- Links an air cylinder's rod to the carriage plate that it pushes and pulls.
- Datum: the rod's axis.
- Rod side: a floating joint, 12 mm in diameter, ends in an M4 stud 7 mm long on the axis.
- Carriage side: the plate's rear face is parallel to the axis and 14 mm in front of it. Two M3 screws come through, 4.5 mm either side of the axis, and reach 5.2 mm past that face.
- A guide carriage lies 13.5 mm to one side of the axis.
- Force: 39 N at most, in both directions along the axis.
- The floating joint takes up misalignment.
- 300 a year, for indoor use.

The push arrives 14 mm behind the plate, so the lug is a short bracket loaded in bending: 39 N x 14 mm = 0.55 N m. I mill it from 6061 aluminium bar, 10 mm long along the rod and 16 mm wide where it meets the plate. Stress at that face is 546 / (16 x 10² / 6), about 2 MPa. The two M3 screws, 5 mm from the tipping edge, share 109 N.

The M4 thread runs right through the 10 mm, so the stud's 7 mm is fully engaged. Round it the lug narrows to 9 mm, leaving 2.5 mm of wall beside the thread. The broad foot stays 5.5 mm clear of the guide carriage.

The M3 threads are 6.5 mm deep and blind. They stop well short of the rod's thread.

The part in CadQuery (millimetres):

```python
"""Feed lug. Joins the floating joint on the feed cylinder's rod to the carriage plate"""

import cadquery as cq

PITCH = {2: 0.4, 3: 0.5, 4: 0.7, 5: 0.8, 6: 1.0}
CUTTER_R = 3.5  # inside corners of milled outlines
BAR_T = 10
GUIDE_H = 13
FEED_N = 9
FEED_ROD = 4
LUG_W, LUG_HALF, LUG_NOSE, LUG_SCREW = 10, 8, 4.5, 4.5
PLATE_N = BAR_T + GUIDE_H


def tapped(body, face, d, places, depth):
    """Blind tapped holes, placed from the middle of the face."""
    pitch = PITCH[d]
    for diameter, deep in ((d, depth), (d - pitch, depth + 2 * pitch)):
        body = (
            body.faces(face)
            .workplane(centerOption="CenterOfBoundBox")
            .pushPoints(places)
            .hole(diameter, deep)
        )
    return body


side = [(LUG_NOSE, -LUG_NOSE), (LUG_NOSE, 1), (LUG_HALF, LUG_NOSE), (LUG_HALF, PLATE_N - FEED_N)]
lug = (
    cq.Workplane("XY")
    .polyline(side + [(-x, y) for x, y in reversed(side)])
    .close()
    .extrude(LUG_W)
)
lug = lug.edges("|Z").edges(">>Y[1]").fillet(CUTTER_R)
lug = lug.edges("|Z").edges("<Y").fillet(3)

lug = lug.faces(">Z").workplane(origin=(0, 0, 0)).hole(FEED_ROD)
lug = tapped(lug, ">Y", 3, [(-LUG_SCREW, 0), (LUG_SCREW, 0)], 6.5)

result = lug
```
